Behind a moving robot head, the cables from a carrier end in sockets that technicians unplug from outside. This is their housing; 300 a year.

Datum: head's middle plane, rear faces of two support arms, arms' mid-height. Millimetres, right and up positive.
- Arms: M4 threads at ±68 across, -34, -14 and +14 up. Other screw heads begin at ±81.
- Rear wall's outer face 101 behind the arms, with:
  - seven sockets for 16 mm holes, 19 mm nuts;
  - a 16 mm cable grommet;
  - a bracket on two M3 screws at 49 across, +6 and +24 up;
  - inside, an air valve on two M3 screws 50 apart, body 18 wide and 30 deep.
- The carrier enters from the right, 49 behind the arms, +15 up; its end is 56 wide and 22 high. It is in place before the housing, which comes from above.
- Room: -70 to +110 up; forward, to the head's back plate, 6 ahead of the arms' rear faces.
- Knocks on a plug: 50 N. Dust and loose bits fall from above; solder doesn't, as the irons work more than 500 below.

Folded from one piece of 1.5 mm DC01, the housing has no seams to fit: two sides, the rear wall, a top and two ears, in five bends. Steel holds clinch nuts for the valve, so those screws need no second hand.

The ears are 19 mm wide, reach to ±77 mm and take all the arms' screws through 5 mm holes. The top runs forward over the arms and keeps dust and loose bits out, but for a slit of 1.5 mm along each side.

The housing is lowered over the carrier. So it has no bottom, and the opening in its right side, 58 mm wide, runs down to the lower edge.

The sockets stand in two columns 28 mm apart and in rows of 26 mm. A 19 mm nut is 22 mm over its corners, so neighbours clear each other. The valve has the left edge of the wall, and grommet and bracket the right. The edges are tumbled before painting, because hands reach in here.

The part in FreeCAD (millimetres):

```python
"""Junction box. The head's middle plane is x = 0, the arms' rear faces lie at y = 554 and their mid-height at z = 966; y runs backward."""

import math

import FreeCAD as App
import Part
from FreeCAD import Vector

CLEAR = {2.5: 2.9, 3: 3.4, 4: 4.5, 5: 5.5, 6: 6.6, 8: 9}  # ISO 273 medium
CLINCH = {3: (4.2, 6.3, 1.5), 4: (5.4, 7.9, 2)}  # self-clinching nuts: hole, body, height
SHEET_T = BEND_R = 1.5
BACK = Vector(0, 1, 0)
FRONT = Vector(0, -1, 0)
UP = Vector(0, 0, 1)
SIDES = (-1, 1)
PLATE_T = 10  # of the head's back plate, to which the arms are screwed
BEAM_Z = 817
BEAM_H = 106
BEAM_TOP = BEAM_Z + BEAM_H / 2
CHAIN_Y = 603
CHAIN = (38, 22)
CHAIN_R = 50
CHAIN_TOP_Z = BEAM_TOP + CHAIN[1] / 2 + 2 * CHAIN_R
CHAIN_MOVING_X = 38
Z_PLATE_Y = 538
ARM_Z = 966
ARM_T = 6
ARM_Y = Z_PLATE_Y + PLATE_T
CLIP_SCREW = (68, 932)
BOX_W, BOX_Y, BOX_Z, BOX_EAR = 116, (ARM_Y + ARM_T, 655), (915, 1026), 19
BOX_SCREWS = [(68, ARM_Z + z) for z in (-14, 14)]
VALVE_AT, VALVE_PITCH, BOX_GROMMET_AT, BOX_GROMMET_D = (-42, 975), 50, (41, 1011), 16
ROUND_PLUG_D = 16
HEAD_PLUGS = {  # in the junction box's rear wall: x, z
    "left feeder": (-14, 930), "right feeder": (14, 930), "left iron": (-14, 956), "right iron": (14, 956), "lift": (-14, 982), "Z": (14, 982), "R": (-14, 1008),
}
XY = App.Rotation()
YZ = App.Rotation(Vector(1, 1, 1), 120)  # x to y, y to z, z to x


def pair(way, pitch):
    return [way * (s * pitch / 2) for s in SIDES]


def shifted(spots, by):
    return [spot + Vector(*by) for spot in spots]


CHAIN_BRACKET_HOLES = shifted(pair(UP, 18), (CHAIN_MOVING_X + 11, BOX_Y[1], CHAIN_TOP_Z))
BOX_HOLES = shifted(pair(UP, VALVE_PITCH), (VALVE_AT[0], BOX_Y[1], VALVE_AT[1]))


def outline(*corners):
    """A face through square corners (x, y), or (x, y, radius) where they are rounded."""
    spots = [Vector(corner[0], corner[1], 0) for corner in corners]
    rounds = []
    for i, corner in enumerate(corners):
        radius = corner[2] if len(corner) > 2 else 0
        before = (spots[i - 1] - spots[i]).normalize() * radius
        after = (spots[(i + 1) % len(spots)] - spots[i]).normalize() * radius
        middle = spots[i] + (before + after) * (1 - math.sqrt(0.5))
        rounds.append((radius, spots[i] + before, middle, spots[i] + after))
    edges = []
    for (radius, start, middle, end), following in zip(rounds, rounds[1:] + rounds[:1]):
        if radius > 0:
            edges.append(Part.Arc(start, middle, end).toShape())
        edges.append(Part.LineSegment(end, following[1]).toShape())
    return Part.Face(Part.Wire(edges))


def folded(points, t=SHEET_T, r=BEND_R):
    """The corners of a folded sheet's section; the metal lies left of the line through points."""
    points = [Vector(x, y, 0) for x, y in points]
    ways = [(b - a).normalize() for a, b in zip(points, points[1:])]
    near, far = [], []
    for point, a, b in zip(points, [ways[0], *ways], [*ways, ways[-1]]):
        other = point + UP.cross(a + b) * (t / (1 + a.dot(b)))
        turn = a.cross(b).z
        radii = ([], []) if abs(turn) < 1e-6 else ([r + t], [r]) if turn > 0 else ([r], [r + t])
        near.append((point.x, point.y, *radii[0]))
        far.append((other.x, other.y, *radii[1]))
    return near + far[::-1]


def prism(plane, corners, start, end):
    """An outline on plane, extruded from start to end along its normal."""
    solid = outline(*corners).extrude(Vector(0, 0, end - start))
    solid.Placement = App.Placement(plane.multVec(Vector(0, 0, start)), plane)
    return solid


def oblong(x, y, w, h, r=0):
    """The corners of a rectangle about (x, y)."""
    return [(x + u * w / 2, y + v * h / 2, r) for u, v in ((-1, -1), (1, -1), (1, 1), (-1, 1))]


def bosses(spots, way, d, length):
    return [Part.makeCylinder(d / 2, length, Vector(*spot), way) for spot in spots]


def make_junction_box():
    (front, rear), side, lid = BOX_Y, BOX_W / 2, BOX_W / 2 - SHEET_T - BEND_R
    top = BOX_Z[1] + SHEET_T + BEND_R
    box = prism(XY, folded([(side + BOX_EAR, front + SHEET_T), (side, front + SHEET_T), (side, rear), (-side, rear), (-side, front + SHEET_T), (-side - BOX_EAR, front + SHEET_T)]), *BOX_Z)
    box = box.fuse(prism(YZ, folded([(rear, BOX_Z[0]), (rear, top), (front - ARM_T + 0.5, top)]), -lid, lid)).removeSplitter()
    box = box.cut(prism(YZ, oblong(CHAIN_Y, BOX_Z[0], CHAIN[0] + 20, 2 * (CHAIN_TOP_Z - BOX_Z[0]) + CHAIN[1] + 4, 3), side - SHEET_T, side))  # the carrier comes in here
    holes = bosses([(s * x, front, z) for s in SIDES for x, z in [*BOX_SCREWS, CLIP_SCREW]], BACK, CLEAR[4] + 0.5, SHEET_T)
    holes += bosses(BOX_HOLES, FRONT, CLINCH[3][0], SHEET_T)
    holes += bosses(CHAIN_BRACKET_HOLES, FRONT, CLEAR[3], SHEET_T)
    holes += bosses([(x, rear, z) for x, z in HEAD_PLUGS.values()], FRONT, ROUND_PLUG_D + 0.3, SHEET_T)
    holes += bosses([(BOX_GROMMET_AT[0], rear, BOX_GROMMET_AT[1])], FRONT, BOX_GROMMET_D, SHEET_T)
    return box.cut(holes).removeSplitter()


result = make_junction_box()
Part.show(result)
```
